This panel closes the rear of a transport robot and carries its controls. Heights are from the floor, sides as seen from outside, depths from the robot's centre.

- Shell opening: about 462 mm wide, from 52.5 to 156 high, behind a raised rim. The shell is bowed at R850 with rounder ends and leans in 2.5°.
- Frame: M4 bosses, 52.5 high, at ±75 (depth 349) and ±220 (depth 300).
- Light strip: 451 × 13.2 mm, 3.3 thick, lower edge at 130.3, with a lead.
- Stop button: 16 mm thread, 167 left, 98 high, seat at depth 332.
- Touch screen: face 70 × 38, centre 104 high, screws at ±48.
- Charging block: nose 83 × 19, centre 67 high, screws at ±59. Both units seat at depth 362.
- Blows on the button; shell ribs back the top edge.
- 1,200 a year.

So many seats on a bowed face call for a moulding; PC-ABS takes the blows. The wall is 3 mm and follows the shell's bow and lean. The panel is 472 mm wide and reaches to 158 mm, so its edges hide behind the shell's rim.

Everything is shaped along one pull. The stop button sits in a drafted pocket, which gives it a flat seat on a curved panel. The light strip has a recess 4.5 mm deep, with a 5.2 mm hole for its lead. Screen and charging block look through windows of 72 × 40 and 84 × 20 mm. Behind these, four bosses, drafted to 7.5 mm at their tips, end at one depth, with 2.3 mm pilot holes for tapping screws.

Four feet reach in over the frame's bosses. Their screw slots are open at the inner end, so they leave the mould without side cores, and gussets tie them to the wall. A shallow seam line, 1.2 mm wide, frames the middle field.

CAD program (build123d, mm):

```python
"""Rear panel, drawn as if it stood at the robot's front: it faces -y, and the origin is on the floor at the robot's centre."""

import functools
import math
from build123d import *

SIDES = (1, -1)
SHELL_TOP = 195
SHELL_BOTTOM = 52.5
SHELL_PLAN = dict(side=251, end=370, bow=850, spin=388, bow_blend=120, side_blend=45)
SHELL_LEAN = 2.5
WALL = 3
MOULD_DRAFT, LEAST_DRAFT = 1.5, 0.6
PANEL_X, PANEL_TOP, PANEL_FACE = 236, 158, -0.5
STRIP_X, STRIP_BOTTOM, STRIP_TOP, STRIP_RECESS_TOP, STRIP_FLOOR = 226, 130, 143.5, 149, -5
PANEL_LINE_Z, PANEL_LINE_X, PANEL_LINE_W, PANEL_LINE_R = 71, 222, 1.2, 4  # the seam round the panel's middle field
STOP_AT, STOP_POCKET, STOP_FLOOR = (-167, 98), (54, 56), 332
CAMERA_WINDOW = (98, 27)
CAMERA_WINDOW_Z = 72.5
RANGE_SENSORS, RANGE_SENSOR_D = [(s * 54, 103) for s in SIDES], 11
RANGE_SENSOR_EAR = 16
BUTTONS = [(x, z) for x in (140, 182) for z in (114, 84)]
BUTTON_D = 16
BUTTON_SINK = 2
PANEL_BOSS_Y, PANEL_BOSS_X = 362, 59
SCREEN_WINDOW, SCREEN_Z, SCREEN_BOSS_X = (72, 40), 104, 48
CHARGE_WINDOW = (84, 20)
CHARGE_Z = 67
PANEL_SCREWS = [(s * x, -y) for s in SIDES for x, y in ((75, 349), (220, 300))]
CLEARANCE = {3: 3.4, 4: 4.5, 5: 5.5, 6: 6.6, 8: 9}
UP = (Align.CENTER, Align.CENTER, Align.MIN)


def tan(degrees):
    return math.tan(math.radians(degrees))


def facing(origin, way):
    """A place whose z axis points along way."""
    return Location(Plane(origin, z_dir=way))


def revolved(*profile):
    """A solid of revolution about z from (radius, z) corners."""
    with BuildPart() as body:
        with BuildSketch(Plane.XZ):
            with BuildLine():
                Polyline(*profile, close=True)
            make_face()
        revolve(axis=Axis.Z)
    return body.part


def outlined(*corners):
    """A flat face from its corners, in either order."""
    area = sum(p[0] * q[1] - q[0] * p[1] for p, q in zip(corners, corners[1:] + corners[:1]))
    return Face(Wire.make_polygon(corners if area > 0 else corners[::-1]))


@functools.cache
def half_plan(side, end, bow, spin, bow_blend, side_blend, offset=0):
    """The front half of the body's outline, run on past the middle."""
    with BuildSketch() as plan:
        with Locations((0, 100)):
            Rectangle(2 * (side + offset), 2 * end, align=(Align.CENTER, Align.MAX))
        Circle(spin + offset, mode=Mode.INTERSECT)
        with Locations((0, bow - end)):
            Circle(bow + offset, mode=Mode.INTERSECT)
        fillet(plan.vertices().group_by(Axis.Y, tol_digits=2)[0], bow_blend + offset)
        fillet(plan.vertices().group_by(Axis.Y, tol_digits=2)[-2], side_blend + offset)
    return plan.sketch


def lean_at(z):
    return (SHELL_TOP - z) * tan(SHELL_LEAN)


@functools.cache
def skin(offset, top=SHELL_TOP, bottom=40):
    """All that lies within the shell's leaning face, moved outward by offset."""
    with BuildPart() as body:
        with BuildSketch(Plane.XY.offset(bottom)):
            add(half_plan(**SHELL_PLAN, offset=offset + lean_at(bottom)))
        extrude(amount=top - bottom, taper=SHELL_LEAN)
    return body.part


def on_panel(x, z, sink=0):
    """The place at x and z on an end panel's face, its z axis pointing outward."""
    grow = PANEL_FACE + lean_at(z)
    arcs = [(SHELL_PLAN["bow"] + grow, SHELL_PLAN["bow"] - SHELL_PLAN["end"]), (SHELL_PLAN["spin"] + grow, 0)]
    y, radius, centre = max((c - math.sqrt(r * r - x * x), r, c) for r, c in arcs)
    way = Vector(x / radius, (y - centre) / radius, tan(SHELL_LEAN)).normalized()
    return Location(Plane(Vector(x, y, z) - way * sink, x_dir=Vector(0, 0, 1).cross(way), z_dir=way))


def foot(screw, outward, reach):
    """A cover's foot, slotted for its screws from the inside. It thickens outward, the way that it leaves the mould; two gussets tie it to the wall."""
    with BuildPart() as tab:
        with BuildSketch():
            add(outlined((-6, -8), (reach[1], -9), (reach[1], 9), (-6, 8)))
            add(outlined((-7, -2.6), (reach[0], -CLEARANCE[4] / 2), (reach[0], CLEARANCE[4] / 2), (-7, 2.6)), mode=Mode.SUBTRACT)
            with Locations((reach[0], 0)):
                Circle(CLEARANCE[4] / 2, mode=Mode.SUBTRACT)
        extrude(amount=2 * WALL)
        split(bisect_by=Plane((0, 0, WALL), z_dir=(-tan(LEAST_DRAFT), 0, 1)), keep=Keep.BOTTOM)
        with BuildPart():
            with BuildSketch():
                add([outlined((-6, s * 8), (reach[1], s * 9), (reach[1], s * 5.8), (-6, s * 6.4)) for s in SIDES])
            extrude(amount=reach[1] + 10)
            split(bisect_by=Plane((-6, 0, 2), z_dir=(-1, 0, 1)), keep=Keep.BOTTOM)
    return Pos(*screw, SHELL_BOTTOM) * Rot(0, 0, outward) * tab.part


def panel_band(x, z0, z1, outer, inner, corner=0, draft=0):
    """A strip of an end panel between two offsets of the shell's face; with draft it widens outward."""
    grow = 2 * 90 * tan(draft)
    with BuildPart() as band:
        with BuildSketch(Plane.XZ.offset(400)):
            with Locations((0, (z0 + z1) / 2)):
                if corner:
                    RectangleRounded(2 * x + grow, z1 - z0 + grow, corner + grow / 2)
                else:
                    Rectangle(2 * x, z1 - z0)
        extrude(amount=-120, taper=draft)
        add(skin(outer), mode=Mode.INTERSECT)
        add(skin(inner), mode=Mode.SUBTRACT)
    return band.part


@functools.cache
def panel_recesses(rear):
    """What is sunk into an end panel from outside."""
    with BuildPart() as line:
        with BuildSketch(Plane.XZ.offset(280)):
            with Locations((0, (PANEL_LINE_Z + STRIP_TOP) / 2)):
                for way, mode in zip(SIDES, (Mode.ADD, Mode.SUBTRACT)):
                    grow = way * PANEL_LINE_W
                    RectangleRounded(2 * PANEL_LINE_X + grow, STRIP_TOP - PANEL_LINE_Z + grow, PANEL_LINE_R + grow / 2, mode=mode)
            w, h, z = (*CHARGE_WINDOW, CHARGE_Z) if rear else (*CAMERA_WINDOW, CAMERA_WINDOW_Z)
            with Locations((0, z)):
                SlotOverall(w + 5 + 2 * PANEL_LINE_W, h + 5 + 2 * PANEL_LINE_W)
                SlotOverall(w + 5, h + 5, mode=Mode.SUBTRACT)
            with Locations((0, PANEL_LINE_Z - PANEL_LINE_W / 2)):
                Rectangle(200, 30, align=(Align.CENTER, Align.MAX), mode=Mode.SUBTRACT)
        extrude(amount=120)
        add(skin(PANEL_FACE - 0.7), mode=Mode.SUBTRACT)
    with BuildPart() as pocket:
        with BuildSketch(Plane.XZ.offset(STOP_FLOOR + 50)):
            with Locations(STOP_AT):
                RectangleRounded(STOP_POCKET[0] + 1, STOP_POCKET[1] + 1, 11)
        extrude(amount=-50, taper=MOULD_DRAFT)
    seats = [] if rear else [on_panel(x, z, BUTTON_SINK) * revolved((0, 0), (9.6, 0), (13.6, 6), (0, 6)) for x, z in BUTTONS]
    return [panel_band(STRIP_X, STRIP_BOTTOM, STRIP_RECESS_TOP, 6, STRIP_FLOOR, 2, LEAST_DRAFT), line.part, pocket.part, *seats]


@functools.cache
def moulded_panel(rear):
    """An end panel as it leaves the mould. The rear one needs no machining after that."""
    bosses = [(s * PANEL_BOSS_X, CHARGE_Z if rear else CAMERA_WINDOW_Z) for s in SIDES]
    bosses += [(s * SCREEN_BOSS_X, SCREEN_Z) for s in SIDES] if rear else [(x - math.copysign(RANGE_SENSOR_EAR, x), z) for x, z in RANGE_SENSORS]
    with BuildPart() as back:
        with BuildSketch(Plane.XZ.offset(STOP_FLOOR + 50)):
            with Locations(STOP_AT):
                RectangleRounded(STOP_POCKET[0] + 1 + 2 * WALL, STOP_POCKET[1] + 1 + 2 * WALL, 11 + WALL)
        extrude(amount=-50 - WALL, taper=MOULD_DRAFT)
        with BuildSketch(Plane.XZ.offset(PANEL_BOSS_Y + 15)):
            with Locations(*bosses):
                Circle(4)
            if not rear:
                with Locations(*RANGE_SENSORS):
                    Circle(RANGE_SENSOR_D / 2 + 2.5)
        extrude(amount=-15, taper=1)
        if not rear:
            with BuildSketch(Plane.XZ.offset(PANEL_BOSS_Y + 17)):
                with Locations((0, CAMERA_WINDOW_Z)):
                    SlotOverall(CAMERA_WINDOW[0] + 6, CAMERA_WINDOW[1] + 6)
            extrude(amount=-15, taper=1)
        add([foot(screw, -90, (0, 45)) for screw in PANEL_SCREWS])
        add(skin(PANEL_FACE - WALL / 2), mode=Mode.INTERSECT)
    with BuildPart() as panel:
        add(panel_band(PANEL_X, SHELL_BOTTOM, PANEL_TOP, PANEL_FACE, PANEL_FACE - WALL))
        add(panel_band(STRIP_X + WALL, STRIP_BOTTOM - WALL, STRIP_RECESS_TOP + WALL, PANEL_FACE - 1, STRIP_FLOOR - WALL, 4, LEAST_DRAFT))
        add(back.part)
        if not rear:
            with Locations(*[on_panel(x, z, BUTTON_SINK + WALL) for x, z in BUTTONS]):
                Cone(11.5, 14.5, 3.5, align=UP)  # flat seats for the buttons' nuts
        add(panel_recesses(rear), mode=Mode.SUBTRACT)
        with BuildSketch(Plane.XZ.offset(PANEL_BOSS_Y - 3)):
            if rear:
                with Locations((0, SCREEN_Z)):
                    RectangleRounded(*SCREEN_WINDOW, 2)
                with Locations((0, CHARGE_Z)):
                    SlotOverall(*CHARGE_WINDOW)
            else:
                with Locations((0, CAMERA_WINDOW_Z)):
                    SlotOverall(CAMERA_WINDOW[0] + 0.4, CAMERA_WINDOW[1] + 0.4)
                with Locations(*RANGE_SENSORS):
                    Circle(RANGE_SENSOR_D / 2 + 0.2)
            with Locations((0, (STRIP_BOTTOM + STRIP_TOP) / 2)):
                Circle(2.6)  # for the lamp's lead
        extrude(amount=22, taper=LEAST_DRAFT, mode=Mode.SUBTRACT)
        with Locations(*[facing((x, -PANEL_BOSS_Y, z), (0, -1, 0)) for x, z in bosses]):
            Cylinder(1.15, 8.5, align=UP, mode=Mode.SUBTRACT)
        with Locations(facing((STOP_AT[0], -STOP_FLOOR, STOP_AT[1]), (0, -1, 0))):
            Cylinder(BUTTON_D / 2 + 0.1, 4 * WALL, mode=Mode.SUBTRACT)  # the standard 16 mm panel hole
    return panel.part


result = moulded_panel(True)
```
